Spilt water must not pass between a hot aluminium plate and the plastic skirt above it. The plate's ledge is 82 by 58 mm outside, with 5 mm corner radii, and surrounds a raised spigot of 72.1 by 48.1 mm with 1.5 mm corners. The skirt's foot, 1.6 mm wide and 75.6 by 51.6 mm outside, stops 2.7 mm above the ledge, give or take moulding and assembly errors. The seal has to stay on the plate while the housing is lowered, and must not push hard against a housing held by four small plastic-tapping screws. It lives at 100 °C, briefly 120 °C; 3,000 are needed a year.

An uncertain gap and a weak clamp together call for something soft. Closed-cell silicone sponge stands the heat; solid rubber squeezed as far would push the housing up far harder.

The sheet is 4 mm thick. In the 2.7 mm gap it is squeezed by 32%, or 1.3 mm, which leaves room for error in both directions. The push is estimated at 30 N, still to be measured.

The frame covers the whole ledge and follows the spigot, so it finds its own place and the skirt lands on it wherever the tolerances fall. That makes it nearly 5 mm wide, enough for a clean cut on a steel-rule die, the cheapest tool for a flat ring. An adhesive back holds it on the plate during assembly.

The model, in CadQuery:

```python
"""Gasket."""

import cadquery as cq

BLOCK_L = 71
BLOCK_W = 47
AIR = 0.4
POCKET_L, POCKET_W = BLOCK_L + 2 * AIR, BLOCK_W + 2 * AIR
PLATE_L = 82
PLATE_W = 58
PLATE_R = 5
SPIGOT = (POCKET_L + 0.3, POCKET_W + 0.3, 1.5)
GASKET_T = 4
GASKET = (PLATE_L, PLATE_W, PLATE_R), SPIGOT  # outside and inside


def rounded_block(length, width, radius, thick):
    return (
        cq.Workplane("XY")
        .rect(length, width)
        .extrude(thick)
        .edges("|Z")
        .fillet(radius)
    )


def frame(outside, inside, thick):
    return rounded_block(*outside, thick).cut(rounded_block(*inside, thick))


result = frame(*GASKET, GASKET_T)
```
